On a small tracked vehicle, this piece keeps a wheel at its distance from the hull and also guides the track. Distances are from the hull's side face, along the axle.

- It sits on a fixed 5 mm axle, against the hull.
- The wheel's hub, 8 mm across, starts at 21.2 mm and turns. The wheel's rim starts at 25 mm.
- The track's inner surface passes 15.5 mm from the axle's centre. It carries a row of horns centred at 23 mm, 3.2 mm thick at the root and reaching in to 12 mm from the centre.
- In skid turns the track pushes toward the hull with up to 3.5 N. The piece must stop the horns without rubbing on the web.
- Wet snow may get in.
- Needed: 120 a year.

Two jobs, spacing and guiding, fit in one revolved shape: a sleeve with a flange at its outer end. I print it in PETG, standing on the flange, so it needs no support.

The sleeve is 21 mm long and leaves 0.2 mm before the turning hub. Its bore is 5.3 mm and its outside 7.5 mm, a wall of 1.1 mm.

The flange is 29.5 mm across and 1 mm thick. The horns' roots begin at 23 - 1.6 = 21.4 mm, so they have 0.4 mm of play before they touch it. Its edge overlaps the horns by 2.75 mm and stays 0.75 mm clear of the web. A 45° cone, 2.5 mm long, joins flange to sleeve, because the sideways push of the track bends the flange just there. Chamfers at the bore and rim ease assembly and soften the edge that the horns meet.

The part in build123d (millimetres):

```python
"""Stand-off."""

from build123d import *

RUN = 0.3
LEAD = 0.4
GUIDE_Y = 45
GUIDE_D = 3.2
GUIDE_PLAY = 0.4
STANDOFF_D, STANDOFF_FLANGE_D, STANDOFF_FLANGE_T, STANDOFF_ROOT = 7.5, 29.5, 1, 2.5  # the guide horns run between its flange and the wheel
STANDOFF_Y = GUIDE_Y - GUIDE_D / 2 - GUIDE_PLAY
AXLE_D = 5
TUB_Y = 22


def outline(plane, corners, radius=0):
    with BuildSketch(plane) as sketch:
        with BuildLine():
            Polyline(*corners, close=True)
        make_face()
        if radius:
            fillet(sketch.vertices(), radius)
    return sketch.sketch


def turned(corners, mode=Mode.ADD):
    """A profile of (radius, z), revolved about z."""
    revolve(outline(Plane.XZ, corners), Axis.Z, mode=mode)


length, tube, hole = STANDOFF_Y - TUB_Y, STANDOFF_D / 2, (AXLE_D + RUN) / 2
back = length - STANDOFF_FLANGE_T
with BuildPart() as standoff:
    turned([(hole + LEAD, 0), (tube, 0), (tube, back - STANDOFF_ROOT), (tube + STANDOFF_ROOT, back), (STANDOFF_FLANGE_D / 2, back),
            (STANDOFF_FLANGE_D / 2, length - LEAD), (STANDOFF_FLANGE_D / 2 - LEAD, length), (hole, length), (hole, LEAD)])

result = standoff.part
```
